A calf cuff closes with a 50 mm wide, loop-faced strap. It comes round the front of the leg and is pressed onto the outer side of a rigid PA12 shell. Please design what it sticks to.

Angles are about the leg's axis, from straight ahead toward the outer side. The shell's outer face there has a radius of 62.2 mm and begins at 67°. Between its raised rims 56 mm are free. The strap can lie against the shell as far as 120°, then lifts away as a pull tab. It pulls with up to 110 N along its length. It's opened many times a day and gets sweaty. Four pieces a year.

Hook tape is the natural partner for a loop-faced strap: it closes at any girth and, while the strap covers it, has nothing to catch on clothing. When the strap is open, the bare hooks can snag knitwear. It's bonded to the shell's outer face.

I use the strap's full width of 50 mm, which leaves 3 mm to each rim. The tape runs from 68° to 120°. It starts about 1 mm behind the shell's edge, so that nothing overhangs, and beyond 120° the strap no longer touches. At 62.2 mm radius that is a strip about 56 mm long.

The pull acts in shear, in which hook and loop is strongest: 110 N over 28 cm² is 3.9 N/cm². The tape is 1.5 mm thick and bends to the shell by hand. A laser cuts the rectangle from the roll and melts the edges, so that they don't fray.

CAD program (build123d, mm):

```python
"""Calf hook tape."""

from build123d import *

SHELL_T = 2.2
STRAP_W = 50
STRAP_WRAP = 30
HOOK_T, HOOK_START = 1.5, 68
CUFFS = {"Thigh": (90, 68, 208, 115), "Calf": (60, 58, 138, 98), "Ankle": (50, 52, 284, 92)}


def arc_band(inner, outer, start, sweep):
    """Part of a ring, counter-clockwise from start."""
    with BuildSketch() as band:
        with BuildLine():
            a, b = CenterArc((0, 0), inner, start, sweep), CenterArc((0, 0), outer, start, sweep)
            Line(a @ 0, b @ 0)
            Line(a @ 1, b @ 1)
        make_face()
    return band.sketch


radius = CUFFS["Calf"][0]

outer = radius + SHELL_T
with BuildPart() as part:
    extrude(Plane.YZ * arc_band(outer, outer + HOOK_T, HOOK_START, 90 + STRAP_WRAP - HOOK_START), STRAP_W / 2, both=True)

result = part.part
```
